- Closes a pocket in a handset's back where a charging lead lies. A child opens it by thumb, often, without a tool.
- Datum: the closed end of its recess, y = 0; z = 0 is the handset's back, inward positive.
- The recess is 37 mm wide and 2.6 deep, and runs out through the handset's top edge about 16 mm on. The cover goes in and out that way. From y = 11 the back rounds off toward that edge, with a radius of 6 mm.
- Lips on both sides reach 2 mm in over the recess, from z = 0 to 1.2, at y = 1.2 to 4.7 and 7.2 to 10.7.
- The pocket opens in the recess's floor, 30 mm wide, from y = 1.6 to 11.8.
- It must stay shut when the handset is shaken or dropped, and may come right off.
- One per handset, 100,000 a year.

The lips ask for a sliding plate with a step along each side. Runners 1.15 mm thick pass under the lips, and the middle, 32.5 mm wide, fills the space between them flush with the back; only its last 2.5 mm stand up to 0.5 proud, where the back rounds off. In all the plate is 13.5 mm long and 2.5 thick.

To keep it shut, two slots free a tongue 8 mm wide in the plate itself. A 0.6 mm nib near its end drops into the pocket and catches behind the edge at y = 11.8. Both of the nib's flanks slope, and the one toward the top edge lies at only 25°, so that a child's thumb can slide it open. The tongue is thinned to 1.15 mm. The thumb presses the plate onto the recess's floor, so the tongue bends by the nib's full 0.6 mm over 8.7: 1.5 × 1.15 × 0.6 / 8.7² is 1.4 % strain, which is near what ABS stands many times; that needs a test.

Bent so far, the tongue presses with 6 N. It also tips the nib, so that the 25° flank stands at 30°, and the push bears 1.2 mm inward of the tongue's middle, which bends it back and raises the 6 N to 8. At a friction of 0.3 that takes a push of 8 × (0.3 + 0.58) / (1 − 0.3 × 0.58), or 9 N. At 0.6, which ABS on ABS can reach, the 6 N rise to 10, and the push is 10 × (0.6 + 0.57) / (1 − 0.6 × 0.57), or 18 N. A nib 0.7 mm high with this flank at 49° would take 38 N at 0.3 and jam at 0.6: too much for a child's thumb. The plate's rubbing under the thumb comes on top, so whether a child can open it needs a test. The lower nib also holds less, so whether it stays shut in a drop needs a test too.

Three shallow grooves on each side give the thumb a hold. The mould parts at the runners and needs no slide.

CAD program (build123d, mm):

```python
"""Lead cover.

The brief's y = 0 is y = 72.8 here; z = 0 is the handset's back, as in the brief.
BACK_Z and COVER_Z serve only to give the recess's depth.
"""

from build123d import *

BACK_Z = -16
POCKET_Y = (74.5, 84.5)
COVER_X = 18.5
COVER_Y = (72.8, 86.3)
COVER_Z = -13.4
COVER_STEP, CATCH_X, CATCH_ROOT, CATCH_NIB = 1.35, 4, 74.6, 0.6


def block(xs, ys, zs):
    low, high = zip(*map(sorted, (xs, ys, zs)))
    return Solid.make_box(*(b - a for a, b in zip(low, high)), Plane(low))


with BuildPart() as cover:
    thick = COVER_Z - BACK_Z - 0.1
    add(block((0.2 - COVER_X, COVER_X - 0.2), COVER_Y, (COVER_STEP, thick)))
    add(block((2.25 - COVER_X, COVER_X - 2.25), COVER_Y, (0, COVER_STEP)))
    for side in (1, -1):
        add(block((side * CATCH_X, side * (CATCH_X + 1)), (CATCH_ROOT, COVER_Y[1]), (0, thick)), mode=Mode.SUBTRACT)
        for k in range(3):  # thumb grip
            add(block((side * 7, side * 14), (77 + 2 * k, 78 + 2 * k), (0, 0.4)), mode=Mode.SUBTRACT)
    # a springy tongue, whose nib clicks behind the pocket's edge: a detent, which a thumb slides open, as the nib's outer flank lies at 25 degrees
    add(block((-CATCH_X, CATCH_X), (CATCH_ROOT, COVER_Y[1]), (0, COVER_STEP)), mode=Mode.SUBTRACT)
    with BuildSketch(Plane.YZ):
        with Locations((POCKET_Y[1] + 0.1, thick)):
            Polygon((-2.2, 0), (0, 0), (-1.3, CATCH_NIB), align=None)
    extrude(amount=CATCH_X, both=True)

result = cover.part
```
